Needed: a blade for the rotors of a beginner's quadcopter that turn anticlockwise seen from above. Two such rotors with two blades each make 400,000 blades a year.

- The blade hangs on a fixed pin, 3.6 mm across, 4.5 mm from the rotor's axis. It has 3.2 mm of height between the plates above and below.
- It must swing freely on the pin: spin throws it out, and a hand lays it back for storing.
- Keep the tip within 75 mm of the rotor's axis, or it leaves the pouch when stowed.
- In hover a rotor lifts 0.45 N at 6,550 rpm, and the motor can hold 6.4 mN m. The top speed is 8,400 rpm.
- Flying time depends on this part, so a large, slow rotor is wanted.
- It will hit walls, grass and now and then fingers.

Lift at little power wants a large disc. The blade reaches 63 mm from its pin, which makes a 135 mm rotor. In hover air passes it at about √(0.45 / (2 x 1.2 x 0.0143)) = 3.6 m/s. Near 32 mm radius the blade moves at 22 m/s and meets this air at 9 degrees; at the tip it is only 4 to 5. So the pitch falls from 17 degrees there to 8 at the tip. The torque is to be tested in hover.

The chord is widest near mid-span, about 18.5 mm, with a slight camber. Thickness falls from 1.8 mm near the root to 0.7 mm at the tip. The edges of the outer blade stay 0.62 mm thick, so that they fill in the mould and are not sharp.

The eye is 7.2 mm across and 3 mm high, with 0.2 mm free in height and 0.22 mm on the pin. A blade of about 1 g pulls 25 N at top speed, or 2.5 MPa beside the bore. Nylon 6 bends in a crash where a stiffer plastic would snap.

CAD program (CadQuery, mm):

```python
"""Blade CCW."""

import math
import cadquery as cq

PIN_D = 3.6
PIN_PLAY = 0.22
EYE_R, EYE_H = 3.6, 3
BLADE = [(1.5, 2.9, -2.9, 0, 2, 1.8), (7, 3.5, -3.9, 5, 1.8, 1.3), (16, 5.9, -7.8, 15, 1.3, 0.7), (27, 7.3, -10.4, 17, 1.1, 0.62),
         (38, 7.4, -10.2, 14, 0.95, 0.62), (48, 6.5, -8.3, 11, 0.85, 0.62), (57, 4.9, -5.4, 9, 0.75, 0.62), (63, 3.2, -2.9, 8, 0.7, 0.62)]
BLADE_TIP_R = 1.5
CAMBER = 0.035


def tan(degrees):
    return math.tan(math.radians(degrees))


def blade_points(lead, trail, pitch):
    """Trailing edge, middle and leading edge of the blade's camber line."""
    bow = CAMBER * (lead - trail) * (pitch > 0)
    return [(y, y * tan(pitch) + rise) for y, rise in ((trail, -bow / 2), ((lead + trail) / 2, bow / 2), (lead, -bow / 2))]


def make_blade_ccw():
    """Turns anticlockwise seen from above the craft; x runs from its pin to its tip."""
    sections = []
    for x, lead, trail, pitch, thick, edge in BLADE:
        points = blade_points(lead, trail, pitch)
        over, under = ([(y, z + side * t / 2) for (y, z), t in zip(points, (edge, thick, edge))] for side in (1, -1))
        section = cq.Workplane("YZ", origin=(x, 0, 0)).spline(over).lineTo(*under[2]).spline(under[::-1]).close()
        sections.append(section.val())
    return (
        cq.Workplane(obj=cq.Solid.makeLoft(sections))
        .edges(">X").filter(lambda e: e.Length() < 1).fillet(BLADE_TIP_R)
        .union(cq.Workplane("XY").cylinder(EYE_H, EYE_R))
        .cut(cq.Workplane("XY").cylinder(EYE_H, (PIN_D + PIN_PLAY) / 2))
    )


result = make_blade_ccw()
```
